- A hand-set valve needle that throttles air leaving an air cylinder's end cushion.
- Datum: the rim of its seat, a 2 mm hole. Heights go outward.
- Round it: a 5 mm sealing bore up to 4.5 mm; an M6 x 0.5 thread from 5.8 to 11.5 mm; then a fixed ring with a 5 mm hole, which must stop the needle from coming out.
- A 1.5 mm air duct enters the sealing bore sideways, centred at 0.8 mm.
- O-ring: 3.3 x 1 mm.
- From shut to fully open in three turns; fully open, the duct should be the narrowest point.
- The cap's face is at 14.3 mm. The needle stays below it at every setting.
- Turned with a 2.5 mm hexagon key.
- About 15 bar, damp air; 4,000 a year.

Damp air and a fine thread that must still turn after years point to stainless; 303 turns well, and only the socket is broached.

Three turns of 0.5 mm pitch are 1.5 mm of lift. With a cone of 20° to the axis, that opens about 2.4 mm² at the seat, more than the duct's 1.8 mm².

The thread's shoulder is at 10 mm, so it meets the ring at 11.5 mm after exactly that lift. A 4.7 mm neck passes through the ring and ends at 12 mm, or 13.5 mm when open, 0.8 mm under the face. The thread keeps five full turns engaged throughout.

The O-ring's groove starts at 1.8 mm, just above the duct's edge at 1.55 mm, and its 3.4 mm root squeezes the 1 mm cord by 20%. At 15 bar the air pushes with 1.5 × 19.6 = 29 N, which the thread carries easily.

CAD program (build123d, mm):

```python
"""Cushion needle."""

from math import radians, tan
from build123d import *

SMALL_EDGE = 0.3
DRILL_POINT = 140
RETAINER_Y = 20.2
NEEDLE_THREAD = 6
VALVE_BORE = 5
SEAT_D, SEAT_Y = 2, 8.7
NEEDLE_TRAVEL = 1.5
CONE_ANGLE, CONE_TIP, CONE_ROOT = 20, 1.5, 1
STEM_D = VALVE_BORE - 0.1
NEEDLE_GLAND_D, NEEDLE_GLAND_Z, NEEDLE_GLAND_WIDTH = 3.4, 1.8, 1.4
NEEDLE_SHOULDER = RETAINER_Y - NEEDLE_TRAVEL - SEAT_Y
NEEDLE_THREAD_Z = NEEDLE_SHOULDER - 3.2  # five full turns stay engaged at every setting
NECK_D, NEEDLE_TOP = 4.7, NEEDLE_SHOULDER + 2
NEEDLE_KEY, NEEDLE_KEY_DEPTH, NEEDLE_PILOT_DEPTH = 2.5, 2.2, 2.8
NEEDLE_SOCKET = NEEDLE_KEY + 0.05


def point_of(d):
    """Height of a drill's point."""
    return d / 2 / tan(radians(DRILL_POINT / 2))


def half_section(*points, plane=Plane.XZ):
    """Sketch for a revolve, from (diameter, height) points."""
    with BuildSketch(plane) as section:
        Polygon(*[(d / 2, h) for d, h in points], align=None)
    return section.sketch


def cone_d(z):
    """Diameter of the needle's cone at z."""
    return SEAT_D + 2 * z * tan(radians(CONE_ANGLE))


with BuildPart() as needle:
    gland_end, flank = NEEDLE_GLAND_Z + NEEDLE_GLAND_WIDTH, (NEEDLE_THREAD - STEM_D) / 2
    revolve(half_section(
        (0, -CONE_TIP), (cone_d(-CONE_TIP), -CONE_TIP), (cone_d(CONE_ROOT), CONE_ROOT), (STEM_D - 2 * SMALL_EDGE, CONE_ROOT),
        (STEM_D, CONE_ROOT + SMALL_EDGE), (STEM_D, NEEDLE_GLAND_Z), (NEEDLE_GLAND_D, NEEDLE_GLAND_Z), (NEEDLE_GLAND_D, gland_end),
        (STEM_D, gland_end), (STEM_D, NEEDLE_THREAD_Z), (NEEDLE_THREAD, NEEDLE_THREAD_Z + flank), (NEEDLE_THREAD, NEEDLE_SHOULDER),
        (NECK_D, NEEDLE_SHOULDER), (NECK_D, NEEDLE_TOP - SMALL_EDGE), (NECK_D - 2 * SMALL_EDGE, NEEDLE_TOP), (0, NEEDLE_TOP)), Axis.Z)
    # Hexagon socket, with chip room below it
    floor = NEEDLE_TOP - NEEDLE_PILOT_DEPTH
    revolve(half_section((0, NEEDLE_TOP), (NEEDLE_KEY, NEEDLE_TOP), (NEEDLE_KEY, floor), (0, floor - point_of(NEEDLE_KEY))),
            Axis.Z, mode=Mode.SUBTRACT)
    with BuildSketch(Plane.XY.offset(NEEDLE_TOP)):
        RegularPolygon(NEEDLE_SOCKET / 2, 6, major_radius=False)
    extrude(amount=-NEEDLE_KEY_DEPTH, mode=Mode.SUBTRACT)

result = needle.part
```
